The rear rubber blade of a robot's squeegee has to be held against a curved steel lip, evenly enough that no water gets past, and come off when it's worn. The lip's face bulges to the rear with a radius of 1,045 mm. It is 322 mm wide to each side of the middle and reaches from 12 to 48 mm above the floor. M4 threads in it lie 31 mm above the floor, at the middle and 150 and 304 mm to each side. The blade is 3 mm thick with matching holes, and its lower edge touches the floor and must bend by 3 mm. About 50 N presses on it over its length. Design the piece that goes over the blade. Dirty water and detergent, always. 1,000 a year.

Five screws alone would pinch the rubber locally and let it ripple between them, so a continuous strip spreads their force. I laser-cut it from 1.5 mm stainless 304 and roll it to the blade's outer face, 1,048 mm radius. Since it lies on the bulging side, tightening the end screws draws it on to the rubber all along, and thin sheet is enough. It is as wide as the lip and 28 mm high, from 18 to 46 mm above the floor. The lower edge stops 6 mm above the lip's, so the blade has 18 mm free below the strip to bend to the rear. Five 4.5 mm holes match the threads and leave the screws room for the scatter of rolling.

The part in CadQuery (millimetres):

```python
"""Rear band."""

import math
import cadquery as cq

CLEAR = {3: 3.4, 4: 4.5, 5: 5.5, 6: 6.6, 8: 9}

SQUEEGEE_TOP = 52
SQUEEGEE_T = 4
LIP_Z = 12
BLADE_T = 3
BAND_T = 1.5
BLADE_SCREW_Z = 31
y, r, width = 367, 1045, 322  # the rear lip: y in the middle, radius of the face that carries the blade, half width
BLADE_SCREW_XS = (-304, -150, 0, 150, 304)

z = (LIP_Z + 6, SQUEEGEE_TOP - SQUEEGEE_T - 2)
angle = math.asin(width / r)

# a strip on the arc, from BLADE_T to BLADE_T + BAND_T
section = cq.Plane(
    origin=(0, y - r, 0),
    xDir=(math.sin(angle), math.cos(angle), 0),
    normal=(math.cos(angle), -math.sin(angle), 0),
)
band = (
    cq.Workplane(section)
    .moveTo(r + BLADE_T + BAND_T / 2, sum(z) / 2)
    .rect(BAND_T, z[1] - z[0])
    .revolve(2 * math.degrees(angle), (0, 0), (0, 1))
)

# the screws' holes
for x in BLADE_SCREW_XS:
    n = (x / r, math.sqrt(1 - (x / r) ** 2), 0)
    hole = (
        cq.Workplane(cq.Plane(origin=(0, y - r, BLADE_SCREW_Z), xDir=(0, 0, 1), normal=n))
        .workplane(offset=r + BLADE_T - 1)
        .circle(CLEAR[4] / 2)
        .extrude(BAND_T + 2)
    )
    band = band.cut(hole)

result = band
```
